Second-stage wheel of a visible toy gear train. The pupil pushes it by hand onto a plain 2 mm steel rod that already has a pinion at its far end.

- 50 teeth, module 0.5, 20°, driven by a ten-tooth gear (profile shift +0.5, 6.4 mm across its tips) at 15.30 mm centres.
- Measured outward from the rod's bracket, the driving teeth lie from 2.2 to 6.2 mm.
- Between 0.7 and 2.2 mm a 48-tooth wheel turns on the driving gear's axis, with tips at 12.8 mm radius.
- The wheel also stops the rod from sliding toward the pinion's side, by running against the bracket.
- It must turn the rod with about 5 mN·m at 540 rpm.
- Hand push: 60 N at most, in a dry classroom.
- The mould has no slides. Yearly need: 50,000.

The hand push decides the bore. Only 0.7 mm of its length is tight, at 1.94 mm on the 2 mm rod and at the end under the teeth; the rest is a 2.05 mm guide that starts the wheel straight. For a nylon wheel, tight over 2 mm, I estimate 55 N, but about twice that if the nylon is dry. In a dry classroom it would thus take about 110 N and miss the 60 N limit by 50 N. A shorter tight length alone is no cure. At the kit's usual spread, 0.032 mm on the bore and 0.013 mm on the rod either way, the squeeze of 0.06 mm can fall to 0.015. At 0.8 mm long, an average nylon wheel would take about 50 N dry, but the loosest would grip with only 6 mN·m when moist, and with less than the 5 it needs once the nylon relaxes.

The wheel is therefore of acetal, which hardly takes up water, with the mould cut for acetal's shrinkage. The kit's acetal wheel with the same bore, tight over 2.5 mm, is reckoned to slip at 70 to 150 mN·m, so at about 110 on average. On the rod's 1 mm radius, 0.7 mm thus takes about 31 N, or 35 N as the wheel is stiffer under its teeth. Relaxed, it keeps over half its grip. At a squeeze of 0.015 mm, a quarter of the average, half would be only 4.4 mN·m, so this bore is held to 0.02 mm either way. The squeeze then stays between 0.027 and 0.093 mm. In proportion, the tightest wheel takes about 54 N, and the loosest grips with about 16 mN·m and keeps at least 8 of them, against the 5 it needs. The push still needs a test on the tightest bores, and the grip on the loosest.

The teeth are 1.5 mm thick. A 3 mm hub carries them out past the 48-tooth wheel next door, and its end runs on the bracket to stop the rod. That hub is 4 mm across: 15.30 - 12.8 - 2 leaves 0.5 mm to the passing tips, where a 5 mm hub would touch.

A 0.4 mm fillet joins hub and wheel. The part is moulded in acetal, with teeth and hub in one half. The sprue is on the flat outer face, away from the end that rubs.

The model, in CadQuery:

```python
"""White wheel, in acetal. z = 0 is the outer face and +Z points to the bracket; the hub's end, at z = 4.5, is set 0.1 off it."""

import math
import cadquery as cq

lead_in = 0.3
module, pressure_angle = 0.5, 20
thinning, root_round = 0.03, 0.12  # backlash off each tooth, and the height of the rounded root
tip_extra = 0.2  # keeps the wheels in mesh when the rods part in their holes
white_teeth = 50
white_shift = 0.05
wheel_t = 1.5
hub_fillet = 0.4
white_hub_d, white_hub_l = 4, 3
tight_bore = 1.94  # pressed on a 2 mm rod; held to 0.02 either way
guide_bore = 2.05  # leads the rod to the tight land
land_l = 0.7  # length of the tight land, which a hand pushes onto the rod


def sin(angle):
    return math.sin(math.radians(angle))


def cos(angle):
    return math.cos(math.radians(angle))


def tan(angle):
    return math.tan(math.radians(angle))


def polar(r, angle):
    return r * cos(angle), r * sin(angle)


def teeth(count, shift):
    """The outline of an involute spur gear, with a tooth on +X."""
    pitch_r = module * count / 2
    base_r = pitch_r * cos(pressure_angle)
    root_r = pitch_r - module * (1.25 - shift)
    tip_r = pitch_r + module * (1 + shift) + tip_extra
    thickness = module * (math.pi / 2 + 2 * shift * tan(pressure_angle)) - thinning

    def involute(r):
        angle = math.acos(min(base_r / r, 1))
        return math.tan(angle) - angle

    def half(r):
        return math.degrees(thickness / (2 * pitch_r) + involute(pitch_r) - involute(r))

    foot_r, step = root_r + root_round, 360 / count
    flank = [foot_r + (tip_r - foot_r) * f for f in (0, 0.12, 0.35, 0.65, 1)]
    gear = cq.Workplane("XY").moveTo(*polar(foot_r, -half(foot_r)))
    for middle in [k * step for k in range(count)]:
        rising = [polar(r, middle - half(r)) for r in flank]
        falling = [polar(r, middle + half(r)) for r in reversed(flank)]
        gear = (
            gear.spline(rising[1:], includeCurrent=True)
            .threePointArc(polar(tip_r, middle), falling[0])
            .spline(falling[1:], includeCurrent=True)
            .threePointArc(polar(root_r, middle + step / 2), polar(foot_r, middle + step - half(foot_r)))
        )
    return gear.close()


def turned(*corners):
    """A room round Z, from the corners (r, z) of its wall."""
    return (
        cq.Workplane("XZ")
        .polyline([(0, corners[0][1]), *corners, (0, corners[-1][1])])
        .close()
        .revolve(360, (0, 0), (0, 1))
    )


def relieved(depth):
    """The wall of a seat with its mouth on z = 0: a lead-in, a loose guide, and the tight land that ends at this depth."""
    guide, tight = guide_bore / 2, tight_bore / 2
    return (guide + lead_in, 0), (guide, lead_in), (guide, depth - land_l - lead_in), (tight, depth - land_l), (tight, depth)


length = wheel_t + white_hub_l
bore = (
    turned(*relieved(length - lead_in), (tight_bore / 2 + lead_in, length))
    .rotate((0, 0, 0), (1, 0, 0), 180)
    .translate((0, 0, length))
)
hub_foot = cq.selectors.BoxSelector(
    (-white_hub_d, -white_hub_d, wheel_t - 0.1), (white_hub_d, white_hub_d, wheel_t + 0.1), boundingbox=True
)

result = (
    teeth(white_teeth, white_shift)
    .extrude(wheel_t)
    .union(cq.Workplane("XY").circle(white_hub_d / 2).extrude(length))
    .edges(hub_foot)
    .fillet(hub_fillet)
    .cut(bore)
)
```
